Two identical upright plates, 50.8 mm apart, form a small walking robot's body. Positions are (x,z) in mm, x aft from the middle hip.
- Hip brackets, webs 24.5 wide and 52 high: centred at (-85,-24.4), (0,-24.4), (85,-24.4). Pattern: 8 mm hole, four No. 2 holes on a 16.7 mm circle. The front hips stand on 6.35 mm spacers with four screws; the others lie on the plate with two, one above the other. Users want spare patterns.
- Cross members, No. 4 screws: (-150,28), (-150,-5), (-90,67.6), (-32,67.6), (42.5,56), (98,10), (±43,-2), (±43,-47), (-100.5,-47), (68,-47).
- Circuit board, No. 4 screws: (±34.3,7.6), (±34.3,58.4). Its face stays reachable.
- Battery tray, No. 2 screws: (-66,-39.3), (-59,-39.3).
- Switch, 6 mm bush: (-54,14), with a spare at (-67,14).
- Grommets for 12 mm holes: (±44,-13).
- Ahead of x = -104, everything below z = -12 stays free for a battery plug.
- Load: 11 N upward at a foot 113 mm outboard of the middle hip.
- Indoor use; 400 a year.

Everything bolts to one flat face, so this is a flat blank: 1.6 mm 6061-T6, cut by laser and anodised black. All the holes come from the same cut, which keeps hips, board and cross members true to each other. The hip's 11 N × 113 mm is 1.24 N m. It presses the top of the web's flat against the plate and pulls at the lower screw, 31 mm below: 1240 / 31 = 40 N.

The lower edge runs at z = -50.4, level with the bottom of the hip webs, so that the middle and rear ones, which lie on the plate, are backed over their full height. Ahead of x = -104 it steps up to -8.5 and leaves the battery plug free.

A window of 77 × 63 mm opens the board to the user. Its corners are stepped inward to leave at least 2.7 mm of metal beside each board hole. Three smaller windows lie further forward. Six spare patterns and two spare No. 4 holes are meant for add-ons. The rear hip's web reaches x = 97.25 and z = 1.6. It would cover 0.8 mm of a third No. 4 hole at (98,-15), which could then take no screw, so there is none. Of a pattern at (81,7) it would cover all of the lowest screw hole, so that pattern sits at (72,14). There the round end of a 24.5 mm wide bracket clears the web by 0.15 mm and the No. 4 hole at (84.5,22.5) by 1.3 mm. The front hip's web also lies over the lowest screw hole of the pattern at (-86,6), but 6.35 mm off the plate: a screw 6.35 mm long, put in from inside, stands out 4.75 mm and clears the web by 1.6 mm. On the right plate the bracket of the battery's connector lies behind the No. 4 hole at (-100.5,-15), which is therefore spare on the left plate only. No. 4 screws get 3.1 mm holes, No. 2 screws 2.3 mm, and the switch 6.2 mm.

CAD program (build123d, mm):

```python
"""Side plate, lying flat on z = 0: x is the brief's x, and y is the brief's z."""

from build123d import *

SHEET = 1.6
BIG_HOLE, SMALL_HOLE, HOLE_CIRCLE = 8, 2.3, 16.7
HOLE_R = HOLE_CIRCLE / 2
NO4_HOLE = 3.1
HORN_TOP = 24.8
C_SPAN = 52
C_MID = HORN_TOP + SHEET - C_SPAN / 2       # a hip bracket's middle, along its servo's shaft
HEX_AF = 6.35
NOSE_X, BELLY_X, TAIL_X = -153.5, -104, 101.5
ROOF_Z, CHIN_Z, KEEL_Z, SILL_Z = 71, -8.5, -50.4, 25
PLATE_OUTLINE = [(NOSE_X, CHIN_Z, 4), (BELLY_X, CHIN_Z, 4), (BELLY_X, KEEL_Z, 3.5), (TAIL_X, KEEL_Z, 3.5), (TAIL_X, 13.5, 6),
                 (29, ROOF_Z, 8), (-101, ROOF_Z, 20), (NOSE_X, 36.5, 16)]         # x, z, corner radius
PLATE_WINDOWS = [
    [(-146.5, SILL_Z, 2), (-92, SILL_Z, 6), (-66, 51, 4), (-78, 64.5, 6), (-99, 64.5, 14), (-146.5, 33, 8)],
    [(-83, SILL_Z, 1.5), (-49, SILL_Z, 3), (-49, 46.5, 3), (-61.5, 46.5, 4)],
    [(-125, 8, 2.5), (-112, 8, 3), (-102, 18, 1.5), (-125, 18, 2.5)],
    [(-30, 2, 2), (30, 2, 2), (30, 12, 3), (36, 12, 2), (36, 54, 2), (30, 54, 3), (30, 65, 3), (-30, 65, 2),
     (-30, 54, 3), (-41, 54, 3), (-41, 12, 3), (-30, 12, 3)]]
HIP_WEB_X, HIP_WEB_Z = 85, C_MID - HORN_TOP
SPARE_PATTERNS = [(-138, 2.6), (-86, 6), (-54, 58.5), (72, 14), (-23, HIP_WEB_Z), (23, HIP_WEB_Z)]      # the fourth is clear of the rear hip's web
BOW_X, STERN_X = -100.5, 98
SPARE_HOLES = [(BOW_X, -15), (84.5, 22.5)]
BAY_X, BAY_Z = 43, -47                      # the standoffs under the pack
GATE_POSTS = ((BAY_X, -2), (68, BAY_Z))     # the pack's strap runs round these
NOSE_POST_X, CHIN_POST_Z = -150, -5
STANDOFFS = [(NOSE_POST_X, 28), (NOSE_POST_X, CHIN_POST_Z), (-90, 67.6), (-32, 67.6), (42.5, 56), (STERN_X, 10), (-BAY_X, -2), GATE_POSTS[0],
             (BOW_X, BAY_Z), GATE_POSTS[1], (-BAY_X, BAY_Z), (BAY_X, BAY_Z)]
SWITCH_X, SWITCH_Z, SWITCH_STEP, SWITCH_HOLE = -54, 14, 13, 6.2
PORT_X, PORT_Z, PORT_D = 44, -13, 12        # where the front and middle legs' leads enter
BOARD_HOLES = [(i * 68.6 / 2, k * 50.8 / 2) for i in (-1, 1) for k in (-1, 1)]
BOARD_Z = 33
TRAY_Z = BAY_Z + HEX_AF / 2
RAIL_H = 8
LUG_HOLES = (-66, -59)
LUG_H = 7
LUG_Z = RAIL_H - LUG_H / 2


def rounded_polygon(corners):
    """A face through corners (x, y, radius)."""
    with BuildSketch() as face:
        Polygon(*[c[:2] for c in corners], align=None)
        for x, y, radius in corners:
            if radius:
                fillet(face.vertices().sort_by_distance((x, y, 0))[0], radius)
    return face.sketch


def hole_pattern(centre=BIG_HOLE):
    """The bracket system's pattern: a bearing-size hole and four for 2-56 screws."""
    with BuildSketch() as holes:
        Circle(centre / 2)
        with PolarLocations(HOLE_R, 4):
            Circle(SMALL_HOLE / 2)
    return holes.sketch


def side_plate_face():
    with BuildSketch() as plate:
        add(rounded_polygon(PLATE_OUTLINE))
        for window in PLATE_WINDOWS:
            add(rounded_polygon(window), mode=Mode.SUBTRACT)
        with Locations(*SPARE_PATTERNS, *[(end * HIP_WEB_X, HIP_WEB_Z) for end in (-1, 0, 1)]):
            add(hole_pattern(), mode=Mode.SUBTRACT)
        with Locations(*STANDOFFS, *SPARE_HOLES, *[(x, BOARD_Z + z) for x, z in BOARD_HOLES]):
            Circle(NO4_HOLE / 2, mode=Mode.SUBTRACT)
        with Locations(*[(x, TRAY_Z + LUG_Z) for x in LUG_HOLES]):   # for the tray
            Circle(SMALL_HOLE / 2, mode=Mode.SUBTRACT)
        with Locations((SWITCH_X, SWITCH_Z), (SWITCH_X - SWITCH_STEP, SWITCH_Z)):
            Circle(SWITCH_HOLE / 2, mode=Mode.SUBTRACT)
        with Locations((-PORT_X, PORT_Z), (PORT_X, PORT_Z)):
            Circle(PORT_D / 2, mode=Mode.SUBTRACT)
    return plate.sketch


with BuildPart() as plate:
    extrude(side_plate_face(), amount=SHEET, dir=(0, 0, 1))

result = plate.part
```
